This piece joins the neck of a child-sized robot to its chest, and the robot hangs from it when it falls. Coordinates in mm: x left, y back, z above the floor.

- Neck servo: shaft vertical at x 0, y 0, horn face at z 992. Case 40 × 20, reaching 30 forward and 10 back; lugs bear at z 973.5, bottom at 946. The lead leaves low at the back.
- A 6805 bearing (37 outside) surrounds the shaft; its outer ring rests at z 993.5. Its cap is 46 square, with screws at ±17.5.
- Chest frame: flat face at y 23, top at z 968, screws at x ±32 and ±62, z 961.
- Chest shell: screws from the front meet this piece at y −34, at x ±51, z 990 and x ±64, z 973.
- Two sling hooks come in through slots at x ±62, open above z 998. Each pulls up to 100 N upward.
- Indoors; 30 a year.

The sling load settles how this piece is made. It is printed in PETG, lying on the face that meets the chest frame, so the upward pull runs along the layers and does not part them.

Each hanging eye stands right over an outer frame screw at x ±62, which keeps the load path short. It is 28 across and 9 thick round a 12 hole. The section beside the hole is 2 × 8 × 9 = 144 mm², so 100 N gives 0.7 MPa. The hole's edges are chamfered for the hook.

A bridge from y −34 to 23 reaches both the shell's screws and the frame. In its middle the servo drops into a cradle, open below for the lead. Above the lugs two arcs remain, on which the bearing's outer ring rests, so the neck's weight goes into the mount and not into the servo.

Pockets on both sides leave walls of about 4 beside the servo.

The model, in build123d:

```python
"""Neck mount. The yaw servo's cradle, on a bridge that takes the chest's four screws and has two eyes to hang the robot by."""

import math
from typing import NamedTuple
from build123d import *

ADD = Mode.ADD
CUT = Mode.SUBTRACT
HERE = Location()
LEFT = (1, 0, 0)
FRONT = (0, -1, 0)
BACK = (0, 1, 0)
UP = (0, 0, 1)


def seat(origin, out, along):
    """A place whose z points out and whose x lies along."""
    return Plane(origin, x_dir=along, z_dir=out).location


def pairs(*points):
    """Each point and its twin across x = 0."""
    return [(s * p[0], *p[1:]) for p in points for s in (1, -1)]


def symmetric(half):
    """An outline from its half on the +x side."""
    return half + [(-c[0], *c[1:]) for c in half[::-1]]


class Screws(NamedTuple):
    """A set of like screws: their heads bear at points, face out, clamp grip and lie in counterbores sink deep; fitted ones have close holes, and carry torque in shear."""
    size: str
    points: list
    out: tuple
    grip: float
    sink: float = 0
    fitted: bool = False


class Servo(NamedTuple):
    """About the shaft, with z = 0 at the horn's face; the case runs from -near to far along x, its lugs bear at z = seat and its spline ends at z = tip.
    Its flat lead leaves the near end wall, low down, through a boot (wide, proud, high)."""
    near: float
    far: float
    width: float
    top: float
    seat: float
    bottom: float
    lug: float
    ear: float
    spline: float
    teeth: int
    tip: float
    holes: list
    screw: str
    boot: tuple


SCREWS = {  # thread: diameter, head across, head high, clearance hole, pilot hole (0: it goes into a tapped part)
    "2.2": (2.2, 4.2, 1.8, 2.5, 1.7), "2.9": (2.9, 5.5, 2.4, 3.3, 2.3), "3.9": (3.9, 7.4, 3.2, 4.4, 3.1),
    "M2": (2, 4, 1.6, 2.3, 0), "M3": (3, 5.6, 2.4, 3.4, 0), "M4": (4, 8, 3.1, 4.4, 0), "M5": (5, 9.5, 3.7, 5.4, 0)}
BEARINGS = {"624": (4, 6.9, 13, 5), "625": (5, 8.5, 16, 5), "688": (8, 10.4, 16, 5), "6805": (25, 28.8, 37, 7)}  # bore, inner ring, outside, width
SLIP = 0.1
POCKET = 0.3
LEAD_IN = 0.4
STANDARD = Servo(10, 30, 20, -5.5, -18.5, -46, 3, 7, 5.9, 25, -1, [(x, y) for x in (-14.5, 34.5) for y in (-5, 5)], "2.9x13", (4.6, 3, 5))
PLUG_WAY = 10.5
CHEST_SCREWS = Screws("3.9x19", pairs((51, -42, 990), (64, -42, 973)), FRONT, 8, 40)
FRAME_Y = (23, 29)
FRAME_TOP = 968
NECK_MOUNT_SCREWS = Screws("3.9x19", pairs((32, FRAME_Y[1], 961), (62, FRAME_Y[1], 961)), BACK, 6)
HANGING_EYE, EYE_RING, EYE_THICK = (NECK_MOUNT_SCREWS.points[2][0], 998), (12, 28), 9  # for the snap hooks of a sling on a spreader bar, right over two screws: place, hole and outside
CAP = 46
CAP_CORNER = -4
CAP_Z = (1.5, 8.5, 10.25)
CAP_SCREWS = Screws("2.9x13", [(x, y, 6) for x in (-17.5, 17.5) for y in (-17.5, 17.5)], UP, 6 - CAP_Z[0], 5)
NECK_YAW = (0, 0, 992)
YAW_SERVO = seat(NECK_YAW, UP, FRONT)


def rounded_outline(corners, lift):
    """A face through corners, each rounded to its radius; lift sets (u, v) in space."""
    points, arcs = [Vector(*lift(*c[:2])) for c in corners], []
    for k, (p, corner) in enumerate(zip(points, corners)):
        a, b = (points[k - 1] - p).normalized(), (points[(k + 1) % len(points)] - p).normalized()
        r, half = corner[2] if len(corner) > 2 else 0, math.radians(a.get_angle(b)) / 2
        back = r / math.tan(half) if r > 0 else -r
        arcs.append((p + a * back, p + (a + b).normalized() * (r / math.sin(half) - r) if r > 0 else None, p + b * back))
    edges = []
    for (start, middle, end), after in zip(arcs, arcs[1:] + arcs[:1]):
        if middle is not None:
            edges.append(Edge.make_three_point_arc(start, middle, end))
        elif start != end:
            edges.append(Edge.make_line(start, end))
        if (after[0] - end).length > 1e-6:
            edges.append(Edge.make_line(end, after[0]))
    return Face(Wire(edges))


def lifted(axis, w):
    return {"x": lambda u, v: (w, u, v), "y": lambda u, v: (u, w, v), "z": lambda u, v: (u, v, w)}[axis]


def plate(axis, span, corners, mode=ADD, at=HERE):
    """An outline extruded over span along axis; its corners are (y, z) on x, (x, z) on y and (x, y) on z."""
    way = Vector(*lifted(axis, span[1] - span[0])(0, 0))
    extrude(at * rounded_outline(corners, lifted(axis, span[0])), way.length, dir=(at * Pos(way)).position - at.position, mode=mode)


def block(xs, ys, zs, mode=ADD, r=0, along="z", at=HERE):
    """A box whose edges along one axis are rounded."""
    span, us, vs = {"x": (xs, ys, zs), "y": (ys, xs, zs), "z": (zs, xs, ys)}[along]
    plate(along, span, [(us[i], vs[k], r) for i, k in ((0, 0), (1, 0), (1, 1), (0, 1))], mode, at)


def rods(axis, span, d, centres=((0, 0),), mode=ADD, at=HERE):
    """Round bosses or holes over span along axis."""
    low, high = sorted(span)
    add([at * Solid.make_cylinder(d / 2, high - low, Plane(lifted(axis, low)(*c), z_dir=lifted(axis, 1)(0, 0))) for c in centres], mode=mode)


def turned(profile, mode=ADD, at=HERE):
    """Corners (r, z) revolved about z."""
    revolve(at * rounded_outline(profile, lifted("y", 0)), Axis.Z.located(at), mode=mode)


def both(half):
    return -half, half


def screw_places(screws):
    return [Plane(p, z_dir=screws.out).location for p in screws.points]


def screw_holes(screws, at=HERE):
    """Counterbore, clearance hole and pilot hole: cut alike from the piece that is held and the one that holds."""
    thread, length = screws.size.split("x")
    d, head, _, clear, pilot = SCREWS[thread]
    clear = d + SLIP if screws.fitted else clear
    top = [(0, screws.sink), (head / 2 + 0.4, screws.sink), (head / 2 + 0.4, 0), (clear / 2, 0)] if screws.sink else [(0, 0.5), (clear / 2, 0.5)]
    tip = [(pilot / 2, -screws.grip), (pilot / 2, -float(length) - 1), (0, -float(length) - 1)] if pilot else [(0, -screws.grip)]
    tool = Solid.revolve(rounded_outline([*top, (clear / 2, -screws.grip), *tip], lifted("y", 0)), 360, Axis.Z)
    add([at * place * tool for place in screw_places(screws)], mode=CUT)


def lug_screws(servo):
    return Screws(servo.screw, [(*p, servo.seat + servo.lug) for p in servo.holes], UP, servo.lug)


def case_pocket(servo, at, above=0.0):
    """Room for the case, for its lugs on their way in, and for their screws."""
    half = servo.width / 2 + POCKET
    outline = lambda e: [(-servo.near - e, -servo.width / 2 - e), (servo.far + e, -servo.width / 2 - e), (servo.far + e, servo.width / 2 + e), (-servo.near - e, servo.width / 2 + e)]
    add(at * facets([(servo.bottom - 0.5, outline(POCKET)), (servo.seat - LEAD_IN, outline(POCKET)), (servo.seat, outline(POCKET + LEAD_IN))]), mode=CUT)
    block((-servo.near - POCKET, servo.far + POCKET), both(half), (servo.seat, servo.seat + 1), CUT, at=at)
    if above:
        block((-servo.near - servo.ear - 1, servo.far + servo.ear + 1), both(half), (servo.seat, servo.seat + above), CUT, at=at)
    screw_holes(lug_screws(servo), at)


def servo_pocket(servo, at, above=0.0, lead="end"):
    """With a slot for the boot on its way in, and a window for the lead and its plug: through the "floor", the "end" or a side, 1 or -1."""
    wide, proud, _ = servo.boot
    bay, zs = (-servo.near - 2 * proud - 0.5, 1 - servo.near), (servo.bottom - 0.5, servo.bottom - 0.5 + PLUG_WAY)
    case_pocket(servo, at, above)
    block((-servo.near - proud - 2, 0), both(wide / 2 + POCKET), (zs[0], servo.seat + 1), CUT, at=at)
    if lead == "floor":
        block(bay, both(PLUG_WAY / 2), (servo.bottom - 14, zs[1]), CUT, r=2, at=at)
    elif lead == "end":
        block((-servo.near - servo.ear - 3, bay[1]), both(wide / 2 + POCKET), zs, CUT, r=1.5, along="x", at=at)
    else:
        block(bay, (-lead * wide / 2, lead * (servo.width / 2 + POCKET + 14)), zs, CUT, r=1.5, along="y", at=at)


def twist_cradle(at, floor, sides=both(CAP / 2)):
    """A servo's cradle, with two cheeks for the bearing cap."""
    block((-CAP / 2, STANDARD.far + 11), sides, (floor, STANDARD.seat), r=CAP_CORNER, at=at)
    block(both(CAP / 2), both(CAP / 2), (STANDARD.seat - 3, CAP_Z[0]), r=CAP_CORNER, at=at)


def twist_pocket(at, lead):
    """Two arcs are left, on which the bearing's outer ring rests."""
    servo_pocket(STANDARD, at, CAP_Z[0] - STANDARD.seat, lead)
    block((-CAP / 2, CAP / 2), both(STANDARD.width / 2 + 0.5), (STANDARD.seat, CAP_Z[0]), CUT, at=at)
    rods("z", (STANDARD.seat, CAP_Z[0]), BEARINGS["6805"][2] - 3, mode=CUT, at=at)
    screw_holes(CAP_SCREWS, at)


def facets(sections):
    """A solid with flat or ruled sides through outlines (z, corners)."""
    return Solid.make_loft([rounded_outline(corners, lifted("z", z)).outer_wire() for z, corners in sections], ruled=True)


def hanging_eye(sign):
    """It lies on the printer's bed, so that its pull runs along the layers."""
    (x, z), (hole, outside) = HANGING_EYE, EYE_RING
    xs, r = (sign * (x - outside / 2), sign * (x + outside / 2)), outside / 2
    plate("y", (FRAME_Y[0] - EYE_THICK, FRAME_Y[0]), [(xs[0], FRAME_TOP), (xs[1], FRAME_TOP, 5), (xs[1], z + r, r - 0.5), (xs[0], z + r, r - 0.5)])
    turned([(0, 0), (hole / 2 + 1, 0), (hole / 2, 1), (hole / 2, EYE_THICK - 1), (hole / 2 + 1, EYE_THICK), (0, EYE_THICK)], CUT, seat((sign * x, FRAME_Y[0], z), FRONT, LEFT))


face = CHEST_SCREWS.points[0][1] + CHEST_SCREWS.grip
half = [(CAP / 2, 955), (70, 955, 3), (70, 976, 3), (55, 996, 3), (44, 996, 3), (30, 973.5)]
with BuildPart() as mount:
    plate("y", (face, FRAME_Y[0]), symmetric(half))
    twist_cradle(YAW_SERVO, STANDARD.bottom + 3)
    twist_pocket(YAW_SERVO, "floor")
    for s in (1, -1):
        block((s * 26, s * 80), (-21, 10), (950, 1000), CUT, r=5)
        block((s * 26, s * 72), (0, FRAME_Y[0]), (FRAME_TOP, 1000), CUT)
        block((s * 14, s * 40), (-21, 10), (940, 968), CUT, r=5)
        hanging_eye(s)
    screw_holes(CHEST_SCREWS)
    screw_holes(NECK_MOUNT_SCREWS)

result = mount.part
```
